- Carries the stator and rotor bearings of a small motor that hangs under a drone's arm.
- Datum: motor axis and the arm's flat seat, measured downward.
- Seat: a recess 16.3 mm across under a 2 mm web, with four clearance holes on a 12 mm circle. A relief in the web's middle, 6.6 mm across and 0.75 mm deep, clears the upper bearing's flange. M2 x 5 screws come from above.
- Stator: bore 6.64 mm, core from 5.0 to 9.0 mm below the seat. Its windings stand 0.8 mm proud of the core at both ends.
- Bearings: two flanged, 2 x 5 x 2.5 mm, flanges 6.2 x 0.6 mm. The outer faces of the flanges are 10.2 mm apart, the upper one 0.6 mm above the seat.
- Loads: 2.3 N thrust toward the arm and 0.03 N m of torque.
- Rain and dust, -20 to 55 °C; 40,000 a year.

Two tiny bearings must share one line, so I turn the base from 6061-T6 bar and cut a single 5.02 mm bore right through. Both outer rings are bonded in it, with their flanges against the end faces, which are 9.0 mm apart.

The tube is 6.6 mm outside, leaving a wall of 0.79 mm, and fits the stator's bore with 0.02 mm all round. The stator is bonded to it, which holds it up and passes its torque to the base. An 8 mm neck forms the shoulder that sets the stator's height and keeps the windings 1.2 mm below the flange.

The flange is 16 mm across, with 0.15 mm of play all round in the seat. It is 3 mm thick, which is the reach of an M2 x 5 screw through the 2 mm web. Four threads on the 12 mm circle take the torque: 0.03 N m at 6 mm is 5 N, or 1.25 N a screw. Small chamfers lead the bearings in.

CAD program (CadQuery, mm):

```python
"""Motor base. Carries both bearings and the stator

The motor's axis is Z, which points up; the arm's seat is at z = 57.5, so a depth below the seat is 57.5 - z.
"""

import cadquery as cq

SEAT_WEB = 57.5
STATOR_H = 4
STATOR_Z = 48.5
BASE_D, BASE_FLANGE_Z, BASE_NECK_D, BASE_TUBE_D, MOTOR_PCD = 16, 54.5, 8, 6.6, 12
BEARING_D = 5
BEARING_SEAT_D = BEARING_D + 0.02  # the outer rings are bonded with retaining compound
CHAMFER, BORE_LEAD = 0.3, 0.15

bore, tube, neck, flange = BEARING_SEAT_D / 2, BASE_TUBE_D / 2, BASE_NECK_D / 2, BASE_D / 2
base = (
    cq.Workplane("XZ")
    .polyline([
        (bore, STATOR_Z + BORE_LEAD), (bore + BORE_LEAD, STATOR_Z),
        (tube - 0.2, STATOR_Z), (tube, STATOR_Z + 0.2),
        (tube, STATOR_Z + STATOR_H), (neck, STATOR_Z + STATOR_H), (neck, BASE_FLANGE_Z),
        (flange, BASE_FLANGE_Z), (flange, SEAT_WEB - CHAMFER), (flange - CHAMFER, SEAT_WEB),
        (bore + BORE_LEAD, SEAT_WEB), (bore, SEAT_WEB - BORE_LEAD),
    ])
    .close()
    .revolve(360, (0, 0, 0), (0, 1, 0))
)
screw_holes = (
    cq.Workplane("XY", origin=(0, 0, BASE_FLANGE_Z))
    .polarArray(MOTOR_PCD / 2, 45, 360, 4)
    .circle(2 / 2)  # M2
    .extrude(SEAT_WEB - BASE_FLANGE_Z)
)

result = base.cut(screw_holes)
```
